A lens that points at the sky is closed by a flat round cap, 258 mm across, which a felt lining holds on with about 25 N. The cap weighs about 0.7 kg. Someone must lift it off straight upward with one cold hand, in the dark and often in dew. Design the grip for its centre, where the cap's 4 mm crown has a 6.6 mm hole. Nothing stands above the cap. It lives outdoors between -20 and 40 °C, and two are made a year.

Lifting takes 25 N of felt plus 7 N of weight, about 32 N. That is little, but wet fingers slip on a straight cylinder. The knob therefore has a rim to hook under: 54 mm across on a 28 mm stem, which gives an overhang of 13 mm. The underside slopes from 7 mm above the cap at the stem to 13 mm at the rim, which leads the fingers in. The top edge has a 1.5 mm chamfer.

An M6 screw from inside the cap holds it. The thread is 10 mm deep and blind, so no water gets through the knob. The 28 mm foot keeps the knob from rocking on the thin crown.

It is turned from black acetal bar in two chuckings: stem, rim and thread first, then the top. At 18 mm high it stays low enough not to catch.

Bare aluminium is the wrong material for this grip: at -20 °C damp fingers can freeze to it. Acetal conducts heat some 500 times less well, about 0.3 W/(m K) against 167 for 6061, and the black grade stands up to sunlight. Lifting pulls on the M6 thread with only about 32 N, which acetal carries easily. But acetal creeps, and thread lock doesn't set reliably in it, so the screw is tightened to only 1 N m, and nipped up again if the knob ever works loose.

The model, in FreeCAD:

```python
"""Cap knob, of black acetal: damp fingers can freeze to bare aluminium."""

import math
import FreeCAD as App
import Part
from FreeCAD import Vector

PITCH = {2.5: 0.45, 3: 0.5, 4: 0.7, 5: 0.8, 6: 1, 8: 1.25}
EDGE = 0.5
KNOB_D = 54
KNOB_STEM = 28
KNOB_H = 18


def half_section(*corners):
    """Half section of a turned piece from (diameter, z) corners; a third number chamfers that corner."""
    spots, points = [Vector(c[0] / 2, 0, c[1]) for c in corners], []
    for k, (corner, spot) in enumerate(zip(corners, spots)):
        beside = (spots[k - 1], spots[(k + 1) % len(spots)])
        points += [spot + (other - spot).normalize() * corner[2] for other in beside] if len(corner) > 2 else [spot]
    return Part.Face(Part.makePolygon(points + points[:1]))


def turned(*corners):
    return half_section(*corners).revolve(Vector(0, 0, 0), Vector(0, 0, 1), 360)


def hole(d, depth):
    return Part.makeCylinder(d / 2, depth, Vector(0, 0, -depth))


def drill(d, depth):
    """What a drill with a 118 degree point takes away."""
    return turned((0, 0), (0, -depth - d / 2 / math.tan(math.radians(59))), (d, -depth), (d, 0))


def tapped(d, depth):
    return hole(d, depth).fuse(drill(round(d - PITCH[d], 2), depth + 2.5 * PITCH[d])).removeSplitter()


part = turned((0, 0), (KNOB_STEM, 0, EDGE), (KNOB_STEM, 7), (KNOB_D, KNOB_H - 5), (KNOB_D, KNOB_H, 1.5), (0, KNOB_H))
part = part.cut(tapped(6, 10).rotated(Vector(0, 0, 0), Vector(1, 0, 0), 180))

result = part.removeSplitter()
Part.show(result)
```
